This piece ties a drone's front landing leg to its thin fuselage. Origin: centreline at the leg's middle; z from the ground, mm.

The leg is a leaf spring whose top lies at z 107. It hangs on two M4 screws at x ±22, each through a spacer 8 across and 10 long. Rubber cushions 16 x 22, squeezed to 2.6, sit above the leaf and under a 16 x 22 metal plate, 4.76 thick, at z 117, with your material between them. Feet stand at x ±125; the worst landing puts 440 N on one alone.

The shell's inside is 157 wide at z 152 and lowest at z 111.2, with a 65 x 29 slot in the belly. The floor, 3 mm plywood and 90 wide, has its underside at z 123 and is bonded to your piece. Side frames begin at z 146. A battery 90 wide, with 2.5 to spare each side, stands on the floor. A strap runs under the floor from 20 ahead of the leg. We build 100 a year.

One foot at 125 mm against screws 22 mm from the middle makes a hard lever: the near mount is pushed up with about 1,470 N and the far one is pulled down with 1,030. So the piece needs a firm face both ways.

That is a ledge 4.8 mm thick, from z 109.6 to 114.4, with a cushion under it and one on top. The upper cushions and plates sit in pockets with 0.5 mm of play, and the spacers pass through 9 mm holes. A 64 x 28 mm pad reaches through the shell's slot.

The near push bends the piece with some 32 N m at its pocket, where the nylon alone would see about 70 MPa and bears 48. The floor, bonded across the top, takes the tension and leaves the nylon under 30.

Thin shells carry load best in shear. The mount is therefore 36 mm wide and runs up both sides to z 145.8, just under the side frames, bonded to the shell. These arms are trays with a 1 mm back and 2 mm flanges, open inward, and they stay clear of the battery.

The shape follows the shell and has pockets from several sides, so it is powder-printed in PA12.

The model, in CadQuery:

```python
"""Leg mount. A frame that runs up both sides to the side frames, so that a landing on one foot goes into the shell's walls in shear.
Here y runs aft from the wing's leading edge, so the leg's middle lies at y -95; x and z are the brief's."""

import math
import cadquery as cq

SEAM = 0.2  # gap under the side frames
PLAY = 0.5  # round the cushions, plates and spacers
PLY = 3
DRAFT = 2  # degrees, each way from a shell's widest line
PARTING = 152  # height of the widest line, where the two shells meet
HULL_WALL = 1.2
HULL = (  # y, half width, belly, back, height of the widest line, fullness below and above (2 is an ellipse)
    (-366, 0, PARTING, PARTING, PARTING, 2.2, 2.1),
    (-355, 19, 132, 170, PARTING, 2.3, 2.1),
    (-330, 36, 121, 188, PARTING, 2.4, 2.2),
    (-290, 52, 115, 209, PARTING, 2.6, 2.3),
    (-225, 68, 112, 229, PARTING, 2.9, 2.6),
    (-150, 77, 110, 242, PARTING, 3, 2.9),
    (-70, 80, 110, 248, PARTING, 3.1, 3.2),
    (100, 80, 110, 250, PARTING, 3.1, 3.3),
    (200, 78, 112, 248, PARTING, 3, 3.2),
    (280, 73, 114, 242, PARTING, 2.9, 3),
    (350, 65, 117, 232, PARTING, 2.8, 2.8),
    (425, 55, 121, 220, PARTING, 2.7, 2.7),
    (495, 46, 124, 210, PARTING, 2.6, 2.6),
    (600, 38, 129, 202, 159, 2.6, 2.6),
    (700, 33, 133, 199, 166, 2.6, 2.6),
    (766, 30, 137, 198, 168, 2.6, 2.6),
)
FLOOR_Z = 123
FRAME_T = 1
LAP_H = 12
BATTERY = (90, 210, 65)
BATTERY_PLAY = 2.5
LEG_Y = -95
LEG_SEAT = 107
LEG_SCREW_X = 22
LEG_PAD = (64, 28)
LEG_MOUNT_W = 36
CUSHION, CUSHION_SET, SPACER = (16, 22, 3), 2.6, (8, 10)  # each screw draws two cushions from 3 to 2.6, until it is tight on its spacer


def sin(angle):
    return math.sin(math.radians(angle))


def cos(angle):
    return math.cos(math.radians(angle))


def steps(first, last, count):
    return [first + (last - first) * k / count for k in range(count + 1)]


def through(rows, at):
    """The row at a place, on smooth curves through the given rows that never overshoot them."""
    k = max([0] + [i for i in range(len(rows) - 1) if rows[i][0] <= at])
    h = rows[k + 1][0] - rows[k][0]
    t = (at - rows[k][0]) / h

    def slope(i, c):
        a, b = ((rows[j + 1][c] - rows[j][c]) / (rows[j + 1][0] - rows[j][0]) for j in (max(i - 1, 0), min(i, len(rows) - 2)))
        return 2 * a * b / (a + b) if a * b > 0 else 0

    return [(1 + 2 * t) * (1 - t) ** 2 * rows[k][c] + t * (1 - t) ** 2 * h * slope(k, c) + t * t * (3 - 2 * t) * rows[k + 1][c] + t * t * (t - 1) * h * slope(k + 1, c) for c in range(1, len(rows[0]))]


def station(rows, y, inset):
    """Half width, bottom, top, widest line and fullness of a round-nosed body at y, inset from its skin."""
    domed = [(math.sqrt(r[0] - rows[0][0]), *r[1:]) for r in rows]
    row = lambda at: through(domed, math.sqrt(at - rows[0][0]))
    near = [(row(y + inset * sin(a)), inset * cos(a)) for a in steps(-90, 90, 24)]
    return (min(r[0] - d for r, d in near), max(r[1] + d for r, d in near), min(r[2] - d for r, d in near), *row(y)[3:])


def arch(y, half, high, mid, full):
    """Half a section: from the widest line over the top (or under the bottom) and back."""
    lean = min(math.tan(math.radians(DRAFT)) * abs(high) / half, 0.2)
    reach = lambda a: (abs(cos(a)) ** full + abs(sin(a)) ** full) ** (-1 / full)
    points = [cq.Vector(half * reach(a) * cos(a) * (1 - lean * reach(a) * sin(a)), y, mid + high * reach(a) * sin(a)) for a in steps(0, 180, 12)]
    ways = [cq.Vector(-lean * half, 0, way * high) * (math.pi / 12) for way in (1, -1)]
    return cq.Edge.makeSpline(points, tangents=ways, parameters=list(range(13)), scale=False)


def section(rows, y, inset):
    half, bottom, top, mid, below, above = station(rows, y, inset)
    return cq.Wire.assembleEdges([arch(y, half, top - mid, mid, above), arch(y, half, bottom - mid, mid, below)])


def hull(inset, first, last):
    """The solid through a table of sections, from first to last."""
    places = steps(first, last, max(round((last - first) / 25), 4))
    return cq.Workplane(obj=cq.Solid.makeLoft([section(HULL, y, inset) for y in places]))


def slab(x, y, z):
    """The room between pairs of planes."""
    return cq.Workplane("XY", origin=(x[0], y[0], z[0])).box(x[1] - x[0], y[1] - y[0], z[1] - z[0], centered=False)


def prism(size, grow, low, high, corner=3):
    """A rounded rectangle, grown all round, between two heights."""
    return (
        cq.Workplane("XY", origin=(0, 0, low))
        .rect(size[0] + 2 * grow, size[1] + 2 * grow)
        .extrude(high - low)
        .edges("|Z")
        .fillet(corner + grow)
    )


FLOOR_TOP = FLOOR_Z + PLY

ends, face, inside = (LEG_Y - 40, LEG_Y + 40), HULL_WALL + 0.15, BATTERY[0] / 2 + BATTERY_PLAY
seat, ledge = LEG_SEAT + CUSHION_SET, LEG_SEAT + SPACER[1] - CUSHION_SET

pocket_y = (LEG_Y - LEG_MOUNT_W / 2 + 2, LEG_Y + LEG_MOUNT_W / 2 - 2)
pocket = (
    slab((inside + 1.2, 99), pocket_y, (FLOOR_TOP, PARTING))
    .union(slab((0, 99), pocket_y, (FLOOR_TOP + 4, PARTING)))
    .intersect(hull(face + FRAME_T, *ends))
)

side = [(inside, FLOOR_Z), (inside, FLOOR_TOP + 4), (inside + 26, PARTING - 2)]
opening = (
    cq.Workplane("XZ", origin=(0, LEG_Y, 0))
    .polyline(side + [(-x, z) for x, z in side[::-1]])
    .close()
    .extrude(LEG_MOUNT_W, both=True)
)

mount = (
    slab((-99, 99), (LEG_Y - LEG_MOUNT_W / 2, LEG_Y + LEG_MOUNT_W / 2), (100, PARTING - LAP_H / 2 - SEAM))
    .intersect(hull(face, *ends))
    .cut(opening)
    .cut(pocket)
    .cut(pocket.mirror("YZ"))
    .union(prism(LEG_PAD, 0, seat, seat + 4, 2).translate((0, LEG_Y, 0)))
    .cut(prism((LEG_SCREW_X - 2, CUSHION[1]), 0, ledge, FLOOR_Z + 1).translate((0, LEG_Y, 0)))
)
for x in (LEG_SCREW_X, -LEG_SCREW_X):
    mount = mount.cut(prism(CUSHION, PLAY, ledge, FLOOR_Z + 1).translate((x, LEG_Y, 0)))
    mount = mount.cut(cq.Workplane("XY", origin=(x, LEG_Y, LEG_SEAT)).circle(SPACER[0] / 2 + PLAY).extrude(FLOOR_Z - LEG_SEAT))

result = mount
```
